Four upright screws lift the deck of a 2 t carrier, and this piece holds the foot of one of them on the frame, with 9.2 kN pressing down and up to 3 kN pulling up when the deck is driven onto its lower stop. Heights count from the frame's machined pad, which has a 62.1 mm pilot hole 5 mm deep and four M8 threads on a 105 mm circle: the screw carries two 6005 bearings (47 mm outside, 12 wide) at 6 to 18 and 34 to 46 mm, and a 51206 thrust bearing (52 mm outside) from 61 to 77 mm, where its sprocket begins. From 72 mm up the chain passes 36 mm from the axis, a block stands 62.5 mm from the axis beside the foot, grease must stay in and dust out, and 160 are needed a year.

Two radial bearings and a thrust bearing must share one axis, so everything that locates them is turned. Both 6005s lie in a single 47 H7 bore, which can't be out of line with itself.

A web 13.7 mm thick separates them from the thrust bearing. From above it takes the 9.2 kN, at 9,200 / (π x 47 x 13.7) = 4.5 MPa in shear. From below it stops the upper outer ring when the deck pulls up. There is 0.3 mm of play under it, so the radial bearings carry no thrust in normal lifting.

The neck rises round the thrust bearing's upper washer with a 0.3 mm gap, which acts as a seal. Its outside drops from 70 to 62 mm, since the chain would pass the full body with only about 1 mm to spare.

The 120 mm flange clears the block by 2.5 mm, and a 62 mm spigot centres it. It is turned from C45 bar: 160 a year don't pay for a forging die.

The model, in CadQuery:

```python
"""Jack housing. Its neck closes round the thrust bearing's upper washer as a gap seal, and keeps its grease in. Its web takes the upper outer ring when the deck pulls upward.

z is the height above the floor; the pad's face, from which the brief counts, lies at z = 129."""

import cadquery as cq

BASE_Z = 50
CROSS_H = 60
CROSS_Z = BASE_Z + CROSS_H
PAD_T = 20
SKIM = 1
PAD_Z = CROSS_Z + PAD_T - SKIM
HUB_BORE = 30
BEARING_D = 47
BEARING_W = 12
THRUST_D = 52
THRUST_H = 16
SPACER_L = 16
BEARING_BORE = BEARING_D + 0.01
END_PLAY = 0.3
JACK_FLANGE, JACK_BODY, JACK_NECK, JACK_CIRCLE, FLANGE_T = 120, 70, 62, 105, 10
JACK_PILOT = 62
PILOT_H = 4
BEARING_Z = 135
THRUST_Z = 190
SHOULDER_Z = BEARING_Z + 2 * BEARING_W + SPACER_L  # the screw's shoulder, against which a lock nut clamps both inner rings and the spacer between them
WEB_Z = SHOULDER_Z + END_PLAY
SPROCKET_Z = THRUST_Z + THRUST_H
JACK_SHOULDER, JACK_TOP = THRUST_Z + 5, SPROCKET_Z - 1
CLEAR = {3: 3.4, 4: 4.5, 5: 5.5, 6: 6.6, 8: 9, 10: 11, 12: 13.5}  # ISO 273


def boss(d, z0, z1):
    return cq.Workplane("XY", origin=(0, 0, z0)).circle(d / 2).extrude(z1 - z0)


foot, top = PAD_Z - PILOT_H, PAD_Z + FLANGE_T

flange = boss(JACK_FLANGE, PAD_Z, top).edges("<Z").chamfer(0.5).edges(">Z").chamfer(1)
body = boss(JACK_BODY, top, JACK_SHOULDER).edges(">Z").chamfer(1)
neck = boss(JACK_NECK, JACK_SHOULDER, JACK_TOP).edges(">Z").chamfer(1)

housing = (
    boss(JACK_PILOT, foot, PAD_Z)
    .union(flange)
    .union(body)
    .union(neck)
    .cut(boss(BEARING_BORE, foot, WEB_Z))
    .cut(boss(BEARING_D - 6, WEB_Z, WEB_Z + 1))
    .cut(boss(HUB_BORE + 3, WEB_Z + 1, THRUST_Z))
    .cut(boss(THRUST_D + 0.6, THRUST_Z, JACK_TOP))
)
housing = housing.faces("<Z").edges().chamfer(1)
housing = housing.faces(">Z").edges(cq.selectors.RadiusNthSelector(0)).chamfer(0.5)

bolt_holes = (
    cq.Workplane("XY", origin=(0, 0, PAD_Z))
    .polarArray(JACK_CIRCLE / 2, 45, 360, 4)
    .circle(CLEAR[8] / 2)
    .extrude(FLANGE_T)
)
housing = housing.cut(bolt_holes)

result = housing
```
